Three light blades swing freely under a mower's spinning disc. Each needs a pivot that the owner can undo with a common key. Take the lower face of the threaded insert in the disc as zero, and measure downwards.

- Insert: M4, 7 mm deep, end face 5.6 mm outside.
- Blade: 0.6 mm thick, round hole of 6.2 mm; it must swing freely after the pivot is tightened.
- Blade pull: 15 N at 2,500 rpm, plus knocks from twigs and stones.
- A plate lies 6.7 mm down. The key and the pivot pass through a 13 mm hole in it.
- Wet grass.
- 300,000 a year, and more as spares with blades.

A shoulder screw lets the owner tighten hard without pinching the blade. The shoulder is 5.6 mm across and 1.4 mm high. It seats on the insert's end and leaves the blade 0.3 mm a side and 0.8 mm in height. The pull of 15 N on 5.6 x 0.6 mm is 4.5 MPa.

Under the shoulder the shank narrows to 3.1 mm for 1 mm, so the thread's run-out can't hold the shoulder off its seat. 4.5 mm of M4 thread follows.

The head is 10 mm across, well over the blade's hole, and 2.2 mm tall. It ends 3.6 mm down, 3.1 mm clear of the plate. A 3 mm key fits a socket 2 mm deep, which stays within the head and doesn't weaken the shoulder.

At this number the blank is headed cold from boron steel wire. The neck is narrower than the 3.5 mm blank for the thread, so it is turned; then the thread is rolled. The screw is hardened to 30 HRC against knocks and zinc plated. Last, the thread gets a patch of thread locker, so that knocks and shaking don't loosen the screw and throw a blade; the key still undoes it.

The part in CadQuery (millimetres):

```python
"""Blade screw, drawn upside down. The shoulder's face at z = 0, the thread pointing down; in the disc it points up."""

import math
import cadquery as cq


def section(*corners):
    """The half section, as radius and height, of a round piece."""
    return cq.Workplane("XZ").polyline(corners).close()


INSERT = (5.6, 6)
SHOULDER, RELIEF, BLADE_SCREW_HEAD, BLADE_SCREW_LENGTH = (INSERT[0], 1.4), (3.1, 1), (10, 2.2), 5.5

(d, h), (head, tall) = SHOULDER, BLADE_SCREW_HEAD
screw = section(
    (0, -BLADE_SCREW_LENGTH),
    (2, -BLADE_SCREW_LENGTH),
    (2, -RELIEF[1]),
    (RELIEF[0] / 2, -RELIEF[1]),
    (RELIEF[0] / 2, 0),
    (d / 2, 0),
    (d / 2, h),
    (head / 2, h),
    (head / 2, h + tall - 0.6),
    (head / 2 - 0.6, h + tall),
    (0, h + tall),
).revolve(360, (0, 0, 0), (0, 1, 0))
screw = screw.cut(
    cq.Workplane("XY").workplane(offset=h + tall).polygon(6, 2 * 1.5 / math.cos(math.pi / 6)).extrude(-2)
)

result = screw
```
